A toy robot's right hand grips light props, up to 10 g, between a moving thumb and fixed fingers. Design its front half. Heights count down from the wrist's face, on the wrist's axis; the seam runs through that axis.

- **Forearm:** its two halves close round the wrist's peg. Their bearing web lies 0.15 to 3.55 mm above the face, with a 9.5 mm bore. Above it a space 13 mm wide is free up to 5.5 mm. A rubber ring, 7 × 1.5 mm, gives the wrist its friction.
- **Thumb:** 8 mm thick, centred on the seam, with a 3.15 mm bore. Its pivot is 10 mm inward and 8.4 mm down. The tip is about 18 mm from the pivot and swings 35 degrees toward the fingers and 20 away.
- **Rear half:** it has a 3 mm blind hole on the thumb's axis, 5.1 to 7.5 mm behind the seam. Between the thumb and the hole's mouth a rubber ring, 3 × 1.5 mm, lies round the pin and gives the thumb its friction. A 2.2 × 6.5 mm screw comes through from behind, 5 mm outward and 10.5 mm down; its head bears 2.4 mm behind the seam. Round it, at the seam, is a 4.4 mm socket, 1 mm deep.

Expect drops and pulling at the fingers. We build 100,000 a year.

The fingers never move, so all four are one shape with the palm. That leaves the thumb as the only loose part. The half is moulded in ABS with walls of about 1.4 mm, and 1.9 to 2.55 mm beside the seam, thickest under the raised plate on the back of the hand. The round knuckle on the front is solid and up to 4.4 mm thick, so its face would sink. It must be cored from inside, 3.4 mm across and up to 10.2 mm from the seam, which leaves 1.4 to 1.8 mm over the core.

Its top is half of a wrist peg, 9.2 mm across, with a 12.2 mm flange above the forearm's web. The peg is 3.7 mm long for a web of 3.4 mm, so it turns freely. Its groove is 7 mm across at the floor, and the 9.5 mm bore presses the 1.5 mm ring to 1.25 mm.

The thumb's pin is moulded on this half. It is 3 mm across where it leaves the wall and tapers slightly, so it draws from the mould. It passes through the thumb and ends 7 mm behind the seam, inside the rear half's hole, so it is held at both ends. The gap's wall stands 4.15 mm from the seam, 0.15 mm from the thumb.

A boss in the palm, with a spigot that locates the rear half, takes one screw.

The model, in CadQuery:

```python
"""Right hand front."""

import math
import cadquery as cq


def slope(degrees):
    return math.tan(math.radians(degrees))


def symmetric(points):
    """An outline from its right half, given from the bottom up."""
    return [*points, *((-u, *rest) for u, *rest in points[::-1] if u)]


WALL = 1.5
DRAFT = 1.0
REACH = 45  # a boss, rib or opening that runs out to the skin
PILOT = 1.7
BOSS_D, SPIGOT_D, SPIGOT_H = 4.6, 4.2, 1.0  # a boss's spigot locates the other half
RING_CORD, RING_GAP = 1.5, 1.25  # friction rings are squeezed by a sixth
LAND = 2.7  # the true length of a fit; the rest of a pin or bore has draft
PLAY = 0.15
SWIVEL_L, SWIVEL_FLANGE = 3.7, 1.5  # a flanged peg that is trapped between two halves
PEG_R, PEG_BORE_R = 4.6, 1.3  # the wrist's swivel
FRONTAL = "XZ"
SAGITTAL = "YZ"
PALM = [(-5.5, -12.6, 3), (-2.4, -15.4, 3), (-2.4, -20, 1), (13, -22.2, 3), (15, -10.6, 5), (9, -0.3, 5), (-13, -0.3, 5), (-14.2, -10.4, 1.2)]
PALM_LEVELS = [(0, 0), (5.6, 0.15), (5.9, 0.7), (8.8, 0.85), (10.8, 2.4)]  # the back of the hand stands proud
FINGERS = [(-10.4, -28.4, 2.2), (-4, -35.4, 2.6), (7.4, -32.8, 3), (13, -23.4, 3), (10.2, -15.4, 1), (0, -15.4, 1), (-1.4, -23.2, 2)]
FINGER_LEVELS = [(0, 0.18), (0.4, 0), (4.8, 0.1), (5.4, 0.9), (9, 1), (10.2, 1.9)]  # four fingers side by side
KNUCKLE_BOSS = (3.4, -20.4)
HAND_FACET, HAND_FACET_DEPTH = [(-4.4, -10.2, 0), (0.6, -18.4, 0), (6.6, -18.4, 0), (9.6, -6.6, 0)], 1.7  # it dips from its upper edge to the knuckle
HAND_PLATE, HAND_PLATE_H = symmetric([(4, -19.4, 0.5), (8.2, -12, 0.5), (8.6, -5.4, 0.5)]), 0.7  # (y, z), on the back of the hand
HAND_SCREWS = [(5, -10.5, 8.6)]
THUMB_PIVOT = (-10, -8.4)
THUMB_PIN_D = 3
THUMB_HALF = 4


def outline(plane, points, height=0, inset=0):
    """A closed wire through corners (u, v, radius), anticlockwise, moved inward by inset."""
    corners = [cq.Vector(u, v) for u, v, _ in points]
    ways = [(b - a).normalized() for a, b in zip(corners, corners[1:] + corners[:1])]
    ends = []
    for k, corner in enumerate(corners):
        before, after = ways[k - 1], ways[k]
        turn = math.atan2(before.cross(after).z, before.dot(after))
        inward = cq.Vector(-(before + after).y, (before + after).x).normalized()
        corner = corner + inward * (inset / math.cos(turn / 2))
        r = points[k][2] and max(points[k][2] - inset * math.copysign(1, turn), 0.3)
        run, bulge = r * math.tan(abs(turn) / 2), math.copysign(r / math.cos(turn / 2) - r, turn)
        ends.append([(p.x, p.y) for p in (corner - before * run, corner + inward * bulge, corner + after * run)])
    wire = cq.Workplane(plane).workplane(offset=height).moveTo(*ends[0][0])
    for k, (_, middle, end) in enumerate(ends):
        if points[k][2]:
            wire = wire.threePointArc(middle, end)
        if k < len(ends) - 1:
            wire = wire.lineTo(*ends[k + 1][0])
    return wire.close().val()


def pad(plane, points, levels):
    """An outline lofted through levels (height, inset) above a plane."""
    return cq.Workplane(obj=cq.Solid.makeLoft([outline(plane, points, height, inset) for height, inset in levels], True))


def hollow(levels, wall):
    """The levels of the room inside a pad: it starts behind the seam and ends one wall under the top."""
    lean = [math.atan2(b[1] - a[1], b[0] - a[0]) for a, b in zip(levels, levels[1:])] + [math.pi / 2]
    inner = [(levels[0][0] - 1, levels[0][1] + wall - math.tan(lean[0]))]
    for (height, inset), a, b in zip(levels[1:], lean, lean[1:]):
        shift = wall / math.cos((b - a) / 2)
        inner.append((height - shift * math.sin((a + b) / 2), inset + shift * math.cos((a + b) / 2)))
    return inner


def turned(at, profile):
    """A profile (radius, height) revolved about the frontal plane's normal through at."""
    plane = cq.Plane(origin=(at[0], 0, at[1]), xDir=(0.6, 0, 0.8), normal=(0.8, 0, -0.6))
    return cq.Workplane(plane).polyline(profile).close().revolve(360, (0, 0, 0), (0, 1, 0))


def post(at, d, start, end, draft=0.0):
    return turned(at, [(0, start), (d / 2, start), (d / 2 - abs(end - start) * slope(draft), end), (0, end)])


def land(at, d, start, end, far, draft=-DRAFT):
    """A pin or bore that is true from start to end, where it fits, and has draft from there to far."""
    return turned(at, [(0, start), (d / 2, start), (d / 2, end), (d / 2 - abs(far - end) * slope(draft), far), (0, far)])


def spigot(at):
    r = SPIGOT_D / 2
    return turned(at, [(0, -SPIGOT_H), (r - 0.3, -SPIGOT_H), (r, 0.3 - SPIGOT_H), (r, 0.5), (0, 0.5)])


def groove(r, middle, cord=RING_CORD, gap=RING_GAP):
    """The profile of the groove for a friction ring on a peg of radius r."""
    floor, half = r + PLAY - gap, cord * 2 / 3
    return [(r, middle - half), (floor, middle - (half - 0.15)), (floor, middle + (half - 0.15)), (r, middle + half)]


def swivel_peg(r, root):
    """The profile of a swivel's peg, from root inside its shell to its flange, open at both ends."""
    return [(r, root), *groove(r, SWIVEL_L / 2), (r, SWIVEL_L), (r + SWIVEL_FLANGE, SWIVEL_L + 0.1), (r + SWIVEL_FLANGE, SWIVEL_L + 1.3)]


def hand_facet(wall):
    """What the facet takes off the hand's front."""
    top, (first, _, low, last) = PALM_LEVELS[-1][0] - wall, HAND_FACET

    def corner(at, height):
        return cq.Vector(at[0], -height, at[1])

    edge, dip = corner(last, top) - corner(first, top), corner(low, top - HAND_FACET_DEPTH) - corner(first, top)
    above = cq.Workplane(cq.Plane(origin=corner(first, top), normal=dip.cross(edge))).rect(100, 100).extrude(20)
    return pad(FRONTAL, HAND_FACET, [(top - 3, -wall), (top + 1, -wall - 0.2)]).intersect(above)


def hand_body(wall=0.0):
    palm = pad(FRONTAL, PALM, hollow([(0, 0.45), *PALM_LEVELS[-2:]], wall - 0.1) if wall else PALM_LEVELS)
    fingers = pad(FRONTAL, FINGERS, [(-1, 0.6 + wall), (FINGER_LEVELS[-1][0] - wall, 0.95 + wall)] if wall else FINGER_LEVELS)
    return palm.union(fingers).cut(hand_facet(wall))


def thumb_gap():
    """The gap in which the thumb swings."""
    x, z = THUMB_PIVOT
    points = [(x - 12, z - 9, 0), (x + 1.2, z - 9, 0), (x + 4, z - 2, 3), (x + 3.6, z + 4, 3), (x - 12, z + 5, 0)]
    return pad(FRONTAL, points, [(-1, -0.1), (THUMB_HALF + PLAY, 0)])


def make_left_hand_front():
    room = hand_body(WALL).cut(post(THUMB_PIVOT, 5.8, THUMB_HALF - 1, 14, -DRAFT))
    for u, v, _ in HAND_SCREWS:
        room = room.cut(post((u, v), BOSS_D, 0, REACH, -DRAFT))

    plate = pad(FRONTAL, PALM, [(0, -HAND_PLATE_H), (PALM_LEVELS[-2][0], 0.85 - HAND_PLATE_H)])
    plate = plate.intersect(pad(SAGITTAL, HAND_PLATE, [(11, 0), (18, 0)]))

    # the wrist's peg lies in the seam
    profile = [(0, -1.4), (PEG_R + 1.6, -1.4), (PEG_R + 1.6, -0.1), *swivel_peg(PEG_R, 0), (0, SWIVEL_L + 1.6)]
    peg = cq.Workplane(FRONTAL).polyline([(-r, length) for r, length in profile]).close().revolve(180, (0, 0, 0), (0, 1, 0))
    peg_bore = (
        cq.Workplane(SAGITTAL)
        .polyline([(0, -3.2), (PEG_BORE_R, -3), (PEG_BORE_R, 7), (0, 7.2)])
        .close()
        .revolve(360, (0, 0, 0), (0, 1, 0))
    )
    knuckle = turned(KNUCKLE_BOSS, [(0, 4), (3.6, 4), (3.5, 9.5), (3.3, 11.4), (2.5, 11.6), (2.2, 11.3), (1.4, 11.8), (0, 12)])

    half = (
        hand_body()
        .union(plate)
        .union(peg)
        .union(knuckle)
        .cut(room)
        .cut(thumb_gap())
        .cut(peg_bore)
    )
    for u, v, floor in HAND_SCREWS:
        half = half.union(spigot((u, v))).cut(post((u, v), PILOT + 0.1, -SPIGOT_H - 0.5, floor, 0.6))
    return half.union(land(THUMB_PIVOT, THUMB_PIN_D, THUMB_HALF + 1, THUMB_HALF - LAND, -THUMB_HALF - 3, 0.6))


left_piece = make_left_hand_front()

result = left_piece.mirror("YZ")
```
